Design the shaft that joins a tilting arm to its worm wheel. Distances run outward from the floor of the arm's recess.

- Arm: recess 58 mm across, 6 mm deep; four M5 threads on a 46 mm circle; one 6 mm dowel at 23 mm radius, midway between two of the threads.
- Fixed side plate: from 9 mm, with a 59 mm hole and, across it, a 78 × 14 mm slot that lets a puller's claws through.
- Bearing 30 × 62 × 16 mm: from 11 mm. A puller's claws, under 3 mm thick, must get behind it.
- Stop arm, 27 to 50 mm, and wheel, 50 to 80 mm: both 28 mm bore, on one 8 × 7 × 50 mm key. The key stands 140° anticlockwise from the dowel, seen from the outer end.
- Locknut M25 × 1.5, 9 mm thick, beyond the wheel.

A motor stall brings 126 N·m and 2.4 kN across at 73 mm; a stop adds 2.9 kN at 45 mm. Indoors; 40 yearly.

Bearing, stop arm, wheel and nut go on from the outer end, so the shaft steps down that way: a 58 mm flange, a 36 mm collar, a 30 mm journal, a 28 mm seat and the M25 thread. It is turned from C45, and the journal is ground for the bearing's press fit.

The flange is 8 mm thick. It fills the recess and stays 1 mm clear of the fixed plate, with its screw heads sunk. The dowel shares the torque with the screws' grip and sets the key's angle. The collar leaves 3 mm between flange and bearing for the claws.

Beside the bearing, bending is at most 2.4 kN × 46 mm + 2.9 kN × 18 mm = 163 N·m, or about 80 MPa in the 28 mm section with its 14 mm bore. Under the 4 mm deep keyseat, 3 mm of wall remains. A groove before the thread lets the nut clamp the wheel.

The model, in build123d:

```python
"""Right trunnion."""

import math
from build123d import *

def polar(radius, angle):
    return radius * math.cos(math.radians(angle)), radius * math.sin(math.radians(angle))


def circle(diameter, count, start=0):
    return [polar(diameter / 2, start + 360 * k / count) for k in range(count)]


CLEAR = {2: 2.4, 3: 3.4, 4: 4.5, 5: 5.5, 6: 6.6, 8: 9}
COUNTERBORE = {4: (8, 4.4), 5: (9.5, 5.4), 6: (11, 6.4)}
lead_in = 0.5
fit = 0.04  # comes off every spigot and slip-fitted shaft
tight = 0.01  # added to the bearing journal, which is ground k5
under = 0.02  # a pin is pressed into a hole reamed P7, and slides in its partner's H7
big_bearing = (30, 62, 16)
trunnion_d = 58
trunnion_flange = 8
trunnion_shoulder = 11
trunnion_screws, trunnion_dowel = circle(46, 4, 45), [(23, 0)]
tilt = 100
right_turn = 90 + tilt / 2
wheel_seat = 28
big_key = (8, 7, 50)
big_key_at = 53
big_key_sunk = 4
journal_end = trunnion_shoulder + big_bearing[2]
stop_hub_l = 23
wheel_l = 30
wheel_end = journal_end + stop_hub_l + wheel_l
trunnion_root = [(trunnion_d - fit, 0, trunnion_flange), (36, trunnion_flange, trunnion_shoulder), (big_bearing[0] + tight, trunnion_shoulder, journal_end - 0.5)]
right_thread = (25, 1.5, wheel_end + 1.5, wheel_end + 10)  # M25 x 1.5 for locknut KMK 5
right_outside = trunnion_root + [(wheel_seat - fit, journal_end - 0.5, wheel_end - 1.5), (22.5, wheel_end - 1.5, right_thread[2]), (25, *right_thread[2:])]
right_inside = [(14, 0, right_thread[3])]
DOWN = (Align.CENTER, Align.CENTER, Align.MAX)


def on_top(points, z):
    return [Pos(x, y, z) for x, y in points]


def on_bottom(points, z):
    return [Pos(x, y, z) * Rot(180, 0, 0) for x, y in points]


def drill(places, d, depth):
    with Locations(*places):
        Cylinder(d / 2, depth, align=DOWN, mode=Mode.SUBTRACT)


def counterbore(places, m, depth, sink=None):
    drill(places, CLEAR[m], depth)
    drill(places, COUNTERBORE[m][0], sink or COUNTERBORE[m][1])


def seat(places, d, depth):
    """A bore that fits, with its lead-in."""
    drill(places, d, depth)
    with Locations(*places):
        Cone(d / 2, d / 2 + lead_in, lead_in, align=DOWN, mode=Mode.SUBTRACT)


def keyseat(key, at, floor):
    with BuildSketch(Plane.YZ.offset(floor)) as slot:
        with Locations((0, at)):
            SlotOverall(key[2], key[0], rotation=90)
    return slot.sketch


def profile(steps, inside=False):
    """(radius, z) along a turned face given as (diameter, from, to), every outer corner chamfered."""
    way, points = -1 if inside else 1, []
    for k, (d, z0, z1) in enumerate(steps):
        drops = [way * (d - steps[j][0]) / 2 if 0 <= j < len(steps) else 2 * lead_in for j in (k - 1, k + 1)]
        a, b = [min(lead_in, drop / 2, (z1 - z0) / 3) if drop > 0 else 0 for drop in drops]
        points += [(d / 2 - way * a, z0), (d / 2, z0 + a)] if a else [(d / 2, z0)]
        points += [(d / 2, z1 - b), (d / 2 - way * b, z1)] if b else [(d / 2, z1)]
    return points


def half_section(outside, inside=None):
    back = profile(inside, True)[::-1] if inside else [(0, outside[-1][2]), (0, outside[0][1])]
    with BuildSketch(Plane.XZ) as section:
        Polygon(*profile(outside), *back, align=None)
    return section.sketch


def trunnion_holes(turn):
    """Screws and dowel stand square to the arm, while the key lies on X."""
    counterbore([Rot(0, 0, -turn) * p for p in on_top(trunnion_screws, trunnion_flange)], 5, trunnion_flange)
    seat([Rot(0, 0, -turn) * p for p in on_bottom(trunnion_dowel, 0)], 6 - under, trunnion_flange)


with BuildPart() as part:
    revolve(half_section(right_outside, right_inside), Axis.Z)
    trunnion_holes(right_turn)
    extrude(keyseat(big_key, big_key_at, wheel_seat / 2 - big_key_sunk), big_key[1], mode=Mode.SUBTRACT)

result = part.part
```
